We need a cover for the flight electronics on top of a camera drone, through which status lights can be read. Quantity is 200 a year.

Heights are from the flat plate it sits on, radii from the plate's centre. Six M3 threads wait in the plate at radius 107 mm, every 60 degrees. Other screw heads stand just outside, and nothing of yours may pass radius 113 mm.

Inside is a cage of four hoops, each an arc of 80 mm radius centred 9 mm up, with its outer face 37 mm from the middle. They stand on a ring of 82 mm radius, whose top is 50 mm up. They should back up the cover if it is pushed, but not touch it otherwise. The craft may be no more than 150 mm high above this plate. Expect strong sun, a 40 °C rise over assembly temperature, and frequent removal with a hex key.

Clear, thin and only 200 a year points to vacuum forming. PETG forms easily and takes knocks better than acrylic. Plain PETG yellows and turns brittle in strong sun, so the sheet must be a UV-stabilised grade.

The crown is a sphere of 97 mm outer radius, 100 mm high, with a 1 mm wall. Its inside clears the hoops by about 2.4 mm at their crowns and the ring's edge by 1.5 mm, so a push soon meets them. Below the sphere the wall opens by 4 degrees, so that the dome lifts off a raised tool, and a 3 mm outer radius leads into the brim.

The brim is flat and ends at radius 112 mm, inside the neighbouring screw heads. Its six holes are 3.8 mm. Over a 40 °C rise the plastic grows about 0.26 mm at that radius, and the holes leave 0.4 mm around each screw. The dome has about twice the area of its base, so a wall that averages 1 mm takes 2 mm sheet. The brim stretches less and may stay up to 2 mm thick, not 1 mm as drawn. Forming stretches the sheet unevenly, so the wall must be measured on first pieces.

CAD program (FreeCAD, mm):

```python
"""Dome."""

import math
import FreeCAD as App
import Part
from FreeCAD import Vector

ARMS = 6
DOME_R, DOME_H, DOME_WALL, DOME_DRAFT, DOME_FILLET = 97, 100, 1, 4, 3
BRIM_R = 112
BRIM_SCREW_R, BRIM_HOLE = 107, 3.8  # with room for the dome to grow in the sun


def dome_body(inset, brim_r):
    """A solid of the dome's shape, inset from its outer skin, on a disc whose top is the brim's skin."""
    radius, centre, floor = DOME_R - inset, DOME_H - DOME_R, DOME_WALL - inset
    draft = math.radians(DOME_DRAFT)
    top = Vector(0, 0, centre + radius)
    middle = (math.pi / 2 + draft) / 2
    shoulder = Vector(radius * math.cos(middle), 0, centre + radius * math.sin(middle))
    tangent = Vector(radius * math.cos(draft), 0, centre + radius * math.sin(draft))
    foot = Vector(tangent.x + (tangent.z - floor) * math.tan(draft), 0, floor)

    # the fillet between the drafted wall and the brim
    fillet = DOME_FILLET + inset
    setback = fillet / math.tan((math.pi / 2 + draft) / 2)
    fillet_start = foot + Vector(-math.sin(draft), 0, math.cos(draft)) * setback
    fillet_end = foot + Vector(setback, 0, 0)
    fillet_centre = fillet_end + Vector(0, 0, fillet)
    fillet_middle = fillet_centre + (foot - fillet_centre).normalize() * fillet

    bottom = floor - DOME_WALL
    brim = Part.makePolygon([
        fillet_end,
        Vector(brim_r, 0, floor),
        Vector(brim_r, 0, bottom),
        Vector(0, 0, bottom),
        top,
    ])
    section = Part.Wire([
        Part.Arc(top, shoulder, tangent).toShape(),
        Part.LineSegment(tangent, fillet_start).toShape(),
        Part.Arc(fillet_start, fillet_middle, fillet_end).toShape(),
    ] + brim.Edges)
    return Part.Face(section).revolve(Vector(0, 0, 0), Vector(0, 0, 1), 360)


outside, inside = dome_body(0, BRIM_R), dome_body(DOME_WALL, BRIM_R)
dome = outside.cut(inside)

holes = []
for i in range(ARMS):
    angle = 2 * math.pi * i / ARMS
    position = Vector(BRIM_SCREW_R * math.cos(angle), BRIM_SCREW_R * math.sin(angle), -DOME_WALL)
    holes.append(Part.makeCylinder(BRIM_HOLE / 2, 3 * DOME_WALL, position))
dome = dome.cut(holes)

result = dome
Part.show(result)
```
